In a feed wagon the floor is a 570 mm wide belt, and this part carries its loaded upper run between two drums of 114 mm diameter. From the drive drum's axis, the tail drum's axis is 1260 mm away. Cross supports stand at 140, 365, 595, 825 and 1075 mm, and side channels leave 596 mm between them. The sliding surface is level with the drums' tops, and the belt returns 114 mm below it. Up to 225 kg of wet, acid feed lies on about 1000 × 500 mm, and the belt drags along with up to 1270 N. Production is 30 a year.

The belt rubs here all its life and acid juice gets under it, so paint would not last. The bed is 1.9 mm stainless 304, laser cut, bent and passivated after its supports are welded on.

The sheet is 1120 mm long and ends 75 and 65 mm from the drum axes, which keeps it clear of the 57 mm drum radius. Between the outer two cross supports its sides are bent down 50 mm. These flanges stiffen the edges, keep the long cut edges there away from the belt and stay well above the returning run. They stop at the outer supports so that those can reach the side channels. Over the flanges the bed is 578 mm wide, 9 mm clear of each channel.

Left square, the cut edges would rub the belt across both ends of the sheet, and along its sides beyond the outer supports, where it is flat and, at 566 mm, 4 mm narrower than the belt. The upper side of these edges is therefore rounded to a radius of 1 mm before the bed is passivated. The rounding runs on round the ends of the flanges, which the belt's edges cross too.

The largest gap between supports is 250 mm. The feed's 0.0044 N/mm² then bends the sheet with 0.0044 × 250²/8/0.6 = 57 MPa.

CAD program (build123d, mm):

```python
"""Bed. The sliding surface is z = 0; the drive drum's axis lies at x = 15, the tail drum's at x = -1245."""

from build123d import *

THIN = 1.52
SKIN = 1.9
FRAME = 3.04
HEAVY = 4.76
BEND_RADIUS = {THIN: 2, SKIN: 2, FRAME: 3.5, HEAVY: 5.5}
BED_FROM, BED_TO, BED_HALF, BED_FLANGE = -1180, -60, 289, 50
BED_ROUND = 1  # on the cut edges that the belt slides over
CROSSMEMBER_X = (-125, -1060)
Z = Vector(0, 0, 1)


def cross(x):
    """Sketch plane (y, z) at x, facing +X."""
    return Plane.YZ.offset(x)


def setback(gauge):
    """From the outside corner of a square bend to the flat."""
    return gauge + BEND_RADIUS[gauge]


def fold(plane, line, gauge, length):
    """Adds folded sheet: one face follows the line, the metal lies to its left, each corner is a bend."""
    near = [Vector(*point) for point in line]
    ways = [(b - a).normalized() for a, b in zip(near, near[1:])]
    lefts = [Z.cross(way) for way in ways]
    far = [p + (a + b) * (gauge / (1 + a.dot(b))) for p, a, b in zip(near, lefts[:1] + lefts, lefts + lefts[-1:])]
    with BuildSketch() as section:
        Polygon(*near, *far[::-1], align=None)
        for k in range(1, len(near) - 1):
            inner, outer = (far[k], near[k]) if ways[k - 1].cross(ways[k]).Z > 0 else (near[k], far[k])
            fillet(section.vertices().sort_by_distance(inner)[0], BEND_RADIUS[gauge])
            fillet(section.vertices().sort_by_distance(outer)[0], setback(gauge))
    extrude(plane * section.sketch, length, dir=plane.z_dir)


def block(xs, ys, zs, mode=Mode.ADD):
    """A box between two values on each axis."""
    with Locations(tuple(sum(span) / 2 for span in (xs, ys, zs))):
        Box(*(abs(b - a) for a, b in (xs, ys, zs)), mode=mode)


rear, front = CROSSMEMBER_X
flat = BED_HALF - setback(SKIN) - SKIN
with BuildPart() as part:
    block((BED_FROM, BED_TO), (-flat, flat), (-SKIN, 0))
    fold(cross(front), [(BED_HALF, -BED_FLANGE), (BED_HALF, 0), (-BED_HALF, 0), (-BED_HALF, -BED_FLANGE)], SKIN, rear - front)
    fillet(part.edges().group_by(Axis.Z)[-1].sort_by(SortBy.LENGTH)[:-2], BED_ROUND)  # all round the top but for the two long bend lines

result = part.part
```
